The arm of our cutter sits on a steel pedestal, and this is the pedestal's front wall. Heights are from the top of the base flange on which it stands; x is from the pedestal's middle.

- The pedestal is 660 mm long, and two end plates butt against the wall's inner face.
- The top plate also butts against that face. The arm's underside rests on it at 97 mm.
- The arm's front face is 13 mm behind the pedestal's front face.
- A sheet-metal housing, 2 mm thick, hangs on the outside by M5 x 10 screws at x = ±215, height 107 mm.

The overhanging arm puts up to 1.3 kN m on the pedestal along its length. The rear wall has a large hand hole, so count on this one. Indoors, wet at times. 60 a year.

The wall joins flange to top plate and also offers threads above the arm's seat. One plate does both: 660 x 117 mm in 12 mm S235, laser-cut and welded in.

If it carried the whole moment alone, as a beam on edge, the stress would be 1.3 × 10⁶ / (12 × 117² / 6) = 47 MPa. That is low for S235, and a pedestal should be stiff.

It rises 20 mm above the arm's seat, which puts the two M5 threads 10 mm below its top edge. The screws reach 8 mm into 12 mm of plate, so they cannot touch the arm. At 12 mm thick, the wall leaves a 1 mm gap to the arm's face, and the arm can still be squared before it is pinned.

The part in CadQuery (millimetres):

```python
"""Pedestal wall."""

import cadquery as cq

SADDLE_W = 660
BRIDGE_TOP = 1038
FLANGE_T = 20
WALL_T = 12
WALL_TOP = 1175
HOUSING_SCREW_X = 215
HOUSING_SCREW_Z = 1165

WALL_Z = BRIDGE_TOP + FLANGE_T

wall = cq.Workplane("XY").box(SADDLE_W, WALL_T, WALL_TOP - WALL_Z, centered=(True, True, False))
screw_holes = (
    cq.Workplane("XZ")
    .pushPoints([(x, HOUSING_SCREW_Z - WALL_Z) for x in (-HOUSING_SCREW_X, HOUSING_SCREW_X)])
    .circle(5 / 2)
    .extrude(WALL_T, both=True)
)

result = wall.cut(screw_holes)
```
